With the power off, a user turns a small stage's drive screw by hand at the motor's rear shaft, which is 5 mm in diameter and stands 9 mm out of a motor case 28 mm square. The part gives the fingers a hold there. It mustn't rub on the case or reach beyond the shaft's end, and it spins at 1,200 rpm when the motor runs, so it should be light and free of sharp edges. Expect up to 0.15 N m from the fingers. Indoor use, 1,000 a year.

It turns with the motor, so I keep it small: 12 mm in diameter and 6 mm long, in aluminium. Flush with the shaft's end, it leaves 3 mm to the motor case. At the rim, 0.15 N m is 0.15/0.006 = 25 N, which fingers can give on a knurl.

The 5.02 mm bore slides onto the shaft with almost no play, so the knob runs true. An M3 set screw from the side holds it. The wall there is 3.5 mm, enough for a 3 mm long screw to end below the rim, where it can't catch a finger. Both rims have 0.4 mm chamfers.

It is turned, knurled and reamed from bar, tapped in a jig and anodised black.

CAD program (CadQuery, mm):

```python
"""Knob."""

import cadquery as cq

LEAD_IN = 0.3
SHAFT_D = 5
KNOB_D, KNOB_L, KNOB_EDGE = 12, 6, 0.4
KNOB_BORE = SHAFT_D + 0.02

knob = (
    cq.Workplane("XY")
    .circle(KNOB_D / 2)
    .extrude(KNOB_L)                                                            # knurled
    .edges("%CIRCLE")
    .chamfer(KNOB_EDGE)
    .faces("<Z")
    .workplane(origin=(0, 0, 0))
    .cskHole(KNOB_BORE, KNOB_BORE + 2 * LEAD_IN, 90)
)
knob = knob.cut(
    cq.Workplane("XZ", origin=(0, 0, KNOB_L / 2)).circle(3 / 2).extrude(-KNOB_D)
)

result = knob
```
